An equipment box hangs behind a field robot's deck, with its door to the rear. Design its main shell: front, roof and floor. Separate side walls and a door frame close it, watertight. Five a year.

Outside it may take 420 × 160 × 470 mm; inside we need 392 × 446. Origin: middle of the front's outer face, seen from behind; depth runs rearward.

Front: M6 screws into the deck at x ±130, y −195, and into a post at x 0, y −60, 120 and 160. An equipment panel hangs on M5 screws at x ±152, y ±164. Roof: the mast's foot stands at depth 91, with four 3.5 mm tapping screws on a 50 mm circle at 45°; an antenna grommet needs 9 mm at x −55, depth 105. Floor: three M12 glands at x −28, −57 and −86, depth 105.

An inner brace takes the mast's moment to the post. Panel and contents weigh 3 kg.

Water is the main worry, so I want few seams. Front, roof and floor are one strip of 2 mm 5052-H32, folded twice into a C. The front's top and bottom edges are bends, not joints. The side walls stand inside the C and are welded to it, as is the door frame. 5052 both bends and welds well.

The shell measures 396 × 150 × 450 mm, which leaves 392 × 446 inside. The inside bend radius equals the sheet's thickness.

2 mm is enough because the heavy load bypasses it: the mast's moment goes through the brace, and the front is screwed directly to deck and post. The contents add only some 30 N.

Every hole is cut in the flat, before folding: 6.6 mm for the M6 screws, 5.5 for the panel's, 4 for the mast's, 9 for the grommet and 12.5 for the glands.

CAD program (build123d, mm):

```python
"""Rear box."""

from collections import namedtuple
from math import cos, radians, sin
from build123d import *

GLAND = 12
GROMMET_HOLE = 9
BOX_LEADS = {"box network": 28, "box feed": 57, "box stop": 86}
RAIL = 40
DECK_REAR = 334
DECK_Z = 490
RAIL_Z = DECK_Z - RAIL / 2
BOX_W, BOX_DEPTH, BOX_H, BOX_T, BOX_TOP = 396, 150, 450, 2, 890
BOX_Z = BOX_TOP - BOX_H / 2
BOX_SCREWS = [(-130, RAIL_Z - BOX_Z), (130, RAIL_Z - BOX_Z), (0, -60)]
BRACE_SCREWS = [(0, 120), (0, 160)]
PANEL_SCREWS = [(sx * 152, sz * 164) for sx in (1, -1) for sz in (1, -1)]
BOX_ENTRY = 105
BOX_ROOF_ENTRY = 55
MAST_Y = 425
MAST_FOOT_PCD = 50
CLEAR = {2.5: 2.9, 3: 3.4, 4: 4.5, 5: 5.5, 6: 6.6, 8: 9}  # ISO 273


def polar(r, angle, z=0):
    return (r * cos(radians(angle)), r * sin(radians(angle)), z)


def around(count, first=0):
    return [first + 360 * k / count for k in range(count)]


Sheet = namedtuple("Sheet", "t face flanges radius", defaults=[(), 0])  # bent at that inside radius, or at one thickness
Flange = namedtuple("Flange", "at toward width angle face flanges", defaults=[()])


def leaf(width, length, holes=()):
    """A flange's flat, with its holes (x, y, d); y runs away from the bend."""
    with BuildSketch() as sketch:
        Rectangle(width, length, align=(Align.CENTER, Align.MIN))
        for x, y, d in holes:
            with Locations((x, y)):
                Circle(d / 2, mode=Mode.SUBTRACT)
    return sketch.sketch


def fold(sheet, frame=Location()):
    """Extrudes a sheet's face, and adds each flange with its bend."""
    extrude(frame * sheet.face, sheet.t, dir=Plane(frame).z_dir)
    for flange in sheet.flanges:
        root = frame * Pos(*flange.at) * Rot(0, 0, flange.toward - 90)
        radius = sheet.radius or sheet.t
        centre = sheet.t + radius if flange.angle > 0 else -radius
        with BuildSketch(Plane(root * Rot(90, 0, 0))) as edge:
            Rectangle(flange.width, sheet.t, align=(Align.CENTER, Align.MIN))
        hinge = Axis((root * Pos(0, 0, centre)).position, Plane(root).x_dir * flange.angle)
        revolve(edge.sketch, hinge, abs(flange.angle))
        fold(Sheet(sheet.t, flange.face, flange.flanges, radius), root * Pos(0, 0, centre) * Rot(flange.angle, 0, 0) * Pos(0, 0, -centre))


MAST_SCREWS = [polar(MAST_FOOT_PCD / 2, a) for a in around(4, 45)]


def rear_box_sheet():
    """Front, roof and floor, seen from behind: y is up, and they fold toward the door."""
    high, deep, bend = BOX_H - 4 * BOX_T, BOX_DEPTH - 2 * BOX_T, 2 * BOX_T
    with BuildSketch() as front:
        Rectangle(BOX_W, high)
        for spots, d in ((BOX_SCREWS + BRACE_SCREWS, CLEAR[6]), (PANEL_SCREWS, CLEAR[5])):
            with Locations(*spots):
                Circle(d / 2, mode=Mode.SUBTRACT)
    roof = [(x, MAST_Y - DECK_REAR - bend + y, 4) for x, y, _ in MAST_SCREWS] + [(-BOX_ROOF_ENTRY, BOX_ENTRY - bend, GROMMET_HOLE)]
    floor = [(x, BOX_ENTRY - bend, GLAND + 0.5) for x in BOX_LEADS.values()]
    return Sheet(BOX_T, front.sketch, [Flange(polar(high / 2, a)[:2], a, BOX_W, 90, leaf(BOX_W, deep, holes)) for a, holes in ((90, roof), (270, floor))])


with BuildPart() as box:
    fold(rear_box_sheet())

result = box.part
```
